A pallet carrier hangs from a rail and is steadied at its stations by a roller running between two steel guide walls near the floor. This part carries the walls and ties them to the concrete.

- Datum: the guide's middle line, on the part's top face, nominally 20 mm above the floor.
- The walls' feet are welded to the top, from 33 to 83 mm on either side of the middle.
- The roller pushes one wall sideways with up to 2.9 kN, 44 mm above the top face.
- The floor may be out of level by up to 8 mm; the guide must still lie straight.
- The floor is concrete and is cleaned wet.
- Supports stand every 900 mm along the guide. 420 are needed a year.

The push acts 64 mm above the floor, and 72 mm where the bar is raised by 8 mm, so the part must resist 2.9 kN x 72 mm = 209 Nm of tipping. A piece of 60 x 20 flat bar, 240 long, does it at about 52 MPa, so S235 is enough and sawing gives the whole outline.

Two 13.5 mm holes for floor anchors lie 204 mm apart, which keeps the pull on one anchor to about 1.0 kN. They sit 102 mm from the middle, clear of the feet that end at 83. Beside each one, 30 mm along the guide, is an M12 thread for a levelling screw. The anchor pulls down close to where the screw pushes up, so tightening hardly bends the bar, and the 20 mm thickness gives the screw a long thread. But both screws lie on the same side of the anchors, so a loose bar would roll as the anchors are tightened. The walls' feet must be welded on first; the walls then hold the bar flat.

Hot-dip zinc suits the wet floor; the threads are masked. Before the walls' feet are welded on, the zinc is ground off along the seams, since it gives harmful fumes and porous welds. Zinc-rich paint covers the seams afterwards.

The part in FreeCAD (millimetres):

```python
"""Sleeper. The origin is on its underside, 20 mm below the datum on the top face; x runs across the guide."""

import FreeCAD as App
import Part
from FreeCAD import Vector

CLEAR = {3: 3.2, 4: 4.5, 5: 5.5, 6: 6.6, 8: 9, 10: 11, 12: 13.5}
SLEEPER = (60, 20, 240)
ANCHOR_PITCH = 204
ANCHOR_SHIFT = 15


def drill(piece, diameter, depth, *places):
    """The piece with holes drilled up along z from the places."""
    return piece.cut([Part.makeCylinder(diameter / 2, depth, Vector(*place)) for place in places])


def pair(pitch):
    return (-pitch / 2, pitch / 2)


width, thickness, length = SLEEPER
sleeper = Part.makeBox(length, width, thickness, Vector(-length / 2, -width / 2, 0))
sleeper = drill(sleeper, CLEAR[12], thickness, *[(x, ANCHOR_SHIFT, 0) for x in pair(ANCHOR_PITCH)])
sleeper = drill(sleeper, 12, thickness, *[(x, -ANCHOR_SHIFT, 0) for x in pair(ANCHOR_PITCH)])  # levelling screws

result = sleeper
Part.show(result)
```
